Under two arms of a quadcopter hangs a 2.4 GHz whip antenna, 208 mm long and about 20 g with its sleeve, and this part carries it, pointing straight down. The arm is 36 mm wide and flat below, between corners of 5 mm radius; measured from the antenna's axis along the arm, it offers M3 threads at ±30 mm whose 6 mm heads stand 0.4 mm proud, and a 1.4 mm coaxial cable comes out on the axis through a grommet 16.5 mm across and 1 mm proud. The antenna screws by hand onto a panel socket with a 6.35 mm thread, 10 mm long, an 8 mm hexagon 2 mm high and a tail reaching 8 mm behind the panel, secured by a 1.6 mm nut; rain, dust and a 10 m/s wind are normal, and 400 are needed a year.

The loads are small: wind on the whip is about 0.2 N. What the part must resist is the hand that screws the antenna on. A hexagon pocket of 8.2 mm inside the floor therefore keeps the socket from turning.

Printed PA12 suits 400 a year, and the hollow shape with its inner pocket needs no tool. The body is a tapered box, 37 mm tall, with walls that grow from 1.6 mm at the base to 1.9 mm near the floor. Between the socket's tail and the grommet that leaves 26 mm in which the coaxial cable can bend.

The base is 3 mm thick and takes two M3 screws. Shallow recesses take the proud heads of the arm's threads. At 0.4 mm, just what the heads stand proud, they would leave nothing for the tolerance of a print; they are 0.6 mm deep, so that the base surely lies flat. The flat base keeps the antenna square to the arm. Lips 6 mm deep straddle the arm; beside its rounded corners, and with their own draft, they have about 0.4 mm of play on each side. The screws have only 0.2 mm and centre the part first, so the lips merely guide it into place.

The floor is the lowest point in flight, so a 2 mm hole beside the socket drains it.

The model, in FreeCAD:

```python
"""Saddle, drawn upside down: z = 0 is the arm's underside, z points down from it, and x runs along the arm. A hexagon pocket keeps the socket from turning."""

import FreeCAD as App
import Part
from FreeCAD import Vector
from math import cos, radians, sin, sqrt, tan

CENTRE = [(0, 0)]


def pair(x, y):
    return [(x, y), (-x, -y)]


def circle_of(d, count=4, first=45):
    return [(d / 2 * cos(radians(first + k * 360 / count)), d / 2 * sin(radians(first + k * 360 / count))) for k in range(count)]


M3_FREE = 3.4
RIVET_HEAD = 6
RIVET_HEAD_T = 0.4
ARM_W = 36
FLOOR = 1.6
SADDLE_H = 37
SADDLE_T = 3
SADDLE_SCREW = 30
SMA_HOLE = 6.6
SMA_AF = 8
DRAIN_D = 2
SADDLE_DRAIN = (9.5, 0)


def rod(d, z0, z1, at=CENTRE):
    """Round bosses or holes from z0 to z1."""
    return [Part.makeCylinder(d / 2, z1 - z0, Vector(x, y, z0)) for x, y in at]


def rounded(l, w, r, z=0):
    x, y = l / 2, w / 2
    k = r * (1 - sqrt(0.5))
    return Part.Wire([
        Part.LineSegment(Vector(-x + r, -y, z), Vector(x - r, -y, z)).toShape(),
        Part.Arc(Vector(x - r, -y, z), Vector(x - k, -y + k, z), Vector(x, -y + r, z)).toShape(),
        Part.LineSegment(Vector(x, -y + r, z), Vector(x, y - r, z)).toShape(),
        Part.Arc(Vector(x, y - r, z), Vector(x - k, y - k, z), Vector(x - r, y, z)).toShape(),
        Part.LineSegment(Vector(x - r, y, z), Vector(-x + r, y, z)).toShape(),
        Part.Arc(Vector(-x + r, y, z), Vector(-x + k, y - k, z), Vector(-x, y - r, z)).toShape(),
        Part.LineSegment(Vector(-x, y - r, z), Vector(-x, -y + r, z)).toShape(),
        Part.Arc(Vector(-x, -y + r, z), Vector(-x + k, -y + k, z), Vector(-x + r, -y, z)).toShape(),
    ])


def pad(l, w, r, z0, z1, at=CENTRE, taper=0):
    """Rectangular pads with corner radius r; taper narrows them toward z1."""
    inset = abs(z1 - z0) * tan(radians(taper))
    solid = Part.makeLoft([rounded(l, w, r, z0), rounded(l - 2 * inset, w - 2 * inset, r - inset, z1)], True, True)
    return [solid.translated(Vector(x, y, 0)) for x, y in at]


def hexagon(across, z0, z1):
    points = [Vector(x, y, z0) for x, y in circle_of(across / cos(radians(30)), 6, 0)]
    return Part.Face(Part.makePolygon(points + points[:1])).extrude(Vector(0, 0, z1 - z0))


def rivet_seats(places):
    """Recesses for the heads of the arm's rivet nuts, in the face that lies on the arm; 0.2 deeper than the heads stand proud."""
    return rod(RIVET_HEAD + 0.4, 0, RIVET_HEAD_T + 0.2, places)


def saddle_cone(inset=0):
    top = SADDLE_H - inset
    cone = Part.makeLoft([rounded(48 - 2 * inset, 38 - 2 * inset, 9 - inset), rounded(30 - 2 * inset, 28 - 2 * inset, 9 - inset, top)], True, True)
    return cone.makeFillet(3 - inset, [e for e in cone.Edges if e.CenterOfMass.z > top - 0.01])


floor = SADDLE_H - FLOOR
saddle = pad(74, 43, 8, 0, SADDLE_T, taper=5)[0]
saddle = saddle.multiFuse(pad(56, 2.6, 1, 0, -6, pair(0, ARM_W / 2 + 1.5), taper=2)).removeSplitter()
saddle = saddle.fuse(saddle_cone()).removeSplitter()
saddle = saddle.cut(saddle_cone(FLOOR))
saddle = saddle.cut(rod(M3_FREE, 0, SADDLE_T, pair(SADDLE_SCREW, 0)))
saddle = saddle.cut(rivet_seats(pair(SADDLE_SCREW, 0)))
saddle = saddle.multiFuse(rod(SMA_AF + 6, floor - 2.5, floor)).removeSplitter()
saddle = saddle.cut(hexagon(SMA_AF + 0.2, floor - 2.5, floor))
saddle = saddle.cut(rod(SMA_HOLE, 0, SADDLE_H))
saddle = saddle.cut(rod(DRAIN_D, 0, SADDLE_H, [SADDLE_DRAIN]))

result = saddle.removeSplitter()
Part.show(result)
```
